To take a carriage off a closed transport track, a short piece of its straight rail must slide out sideways with the carriage standing on it, 68 mm long and hiding the rail from above. The neighbouring rails end 40.1 mm either side of the piece's middle; both are double-V rails of 70°, 20 mm across sharp apexes with 0.6 mm taken off each tip, with a 6 mm high head centred 6 mm above the base plate on an 11 mm stem. On the inner side a 1.5 mm ledge on the plate stops the stem 5.5 mm from the rail's centre line, and the plate has clearance holes for M4 screws on that line, 20 mm either side of the middle, with 6.5 mm of plate above the screw heads; each of the four hardened wheels presses up or down with up to 50 N, the air is dry, and 200 pieces are needed yearly.

With a carriage on top, only the underside can be reached. The piece therefore carries the threads itself: two M4 holes, 40 mm apart, right through its 9 mm height. An M4 x 12 screw from below enters 5.5 mm.

At 80 mm it holds the whole 68 mm carriage with 6 mm to spare at each end, and leaves a 0.1 mm joint to each neighbour. Wheels cross those joints, so the section repeats the neighbours' exactly, and the piece is ground to the same width.

A fit this close would catch on its corners when pushed home. The four corners are chamfered 0.5 mm in plan to lead it in, and the ledge then sets its position across the track.

The material is 42CrMo4, milled, with hardened and ground edges, because the hardened wheels roll over it on every lap.

CAD program (CadQuery, mm):

```python
"""Gate rail.

x runs outward from the oval track's long centre line, with the rail's own centre line at 150; y runs from the piece's middle,
and z up from the base plate's underside, with the plate's top at 12.
"""

import math
import cadquery as cq

EDGE = 0.5
Z_BASE = 12
R_RAIL, RAIL_WIDTH, V_ANGLE, V_TIP = 150, 20, 70, 0.6
Z_VEE, RAIL_FLANGE, RAIL_STEM = 18, 6, 11
Z_RAIL_TOP = Z_VEE + RAIL_FLANGE / 2
V_SLOPE = math.tan(math.radians(V_ANGLE / 2))
GATE_LENGTH, GATE_SCREW_PITCH = 80, 40  # a piece in the middle of each straight that slides out with a carriage on it

GATE_HOLES = [(R_RAIL, side * GATE_SCREW_PITCH / 2) for side in (-1, 1)]


def rail_section(centre=R_RAIL):
    """The rail's outline as (r, z), anticlockwise."""
    apex, half, shoulder = RAIL_WIDTH / 2, RAIL_FLANGE / 2, RAIL_WIDTH / 2 - RAIL_FLANGE / 2 / V_SLOPE
    side = [(RAIL_STEM / 2, Z_BASE), (RAIL_STEM / 2, Z_VEE - half), (shoulder, Z_VEE - half),
            (apex - V_TIP, Z_VEE - V_TIP * V_SLOPE), (apex - V_TIP, Z_VEE + V_TIP * V_SLOPE), (shoulder, Z_RAIL_TOP)]
    return [(centre + x, z) for x, z in side] + [(centre - x, z) for x, z in reversed(side)]


def gate_plan():
    """The chamfers lead the gate in between its neighbours."""
    return (
        cq.Workplane("XY")
        .center(R_RAIL, 0)
        .rect(RAIL_WIDTH - 2 * V_TIP, GATE_LENGTH)
        .extrude(Z_RAIL_TOP)
        .edges("|Z")
        .chamfer(EDGE)
    )


holes = cq.Workplane("XY").pushPoints(GATE_HOLES).circle(4 / 2).extrude(Z_RAIL_TOP)

gate = (
    cq.Workplane("XZ")
    .polyline(rail_section())
    .close()
    .extrude(GATE_LENGTH / 2, both=True)
    .intersect(gate_plan())
    .cut(holes)
)

result = gate
```
